- The grip on two doors and a drawer of a home-office cabinet.
- Datum: the front's outer face.
- Fastened from behind by an M4 × 25 screw through a front 16 thick, so 9 of thread stands out of the face.
- Fingers must get a hold behind its outer end without a backplate or finger hole.
- Hand pull: up to 100 N straight out.
- It may stand out by 35 at most, since the cabinet's depth is limited.
- The nearest edge of a front is 46 from the screw.
- Dry indoor use, touched daily; dark colour.
- 30,000 a year, three to a cabinet.

A cone with its thin end on the front gives the fingers a slope to pull against. I make it 13 across at the foot, 24 at the outer end and 26 long, a slope of about 12 degrees. The outer edge is rounded by 1.5 for the hand.

It is solid, so I turn it from 6061 aluminium bar. Facing, taper, drilling and tapping are done in one set-up before parting off, and black paint follows. A moulding or die casting this thick would have to be cored out to avoid sinks and pores.

The screw brings 9 of thread. The M4 thread is 11 deep in a hole drilled to 14, so the screw clamps the front before it bottoms. 100 N over that engagement is only a few MPa in the thread.

The model, in FreeCAD:

```python
"""Knob."""

import FreeCAD as App
import Part
from FreeCAD import Vector

KNOB_D, KNOB_FOOT_D, KNOB_L, KNOB_R = 24, 13, 26, 1.5
KNOB_THREAD, KNOB_DRILLED = 11, 14  # depths for the standard M4 knob screw

knob = Part.makeCone(KNOB_FOOT_D / 2, KNOB_D / 2, KNOB_L)
top_edges = [e for e in knob.Edges if e.BoundBox.ZMin > KNOB_L - 0.01]
knob = knob.makeFillet(KNOB_R, top_edges)

knob = knob.cut(Part.makeCylinder(3.3 / 2, KNOB_DRILLED))
result = knob.cut(Part.makeCylinder(4 / 2, KNOB_THREAD))
Part.show(result)
```
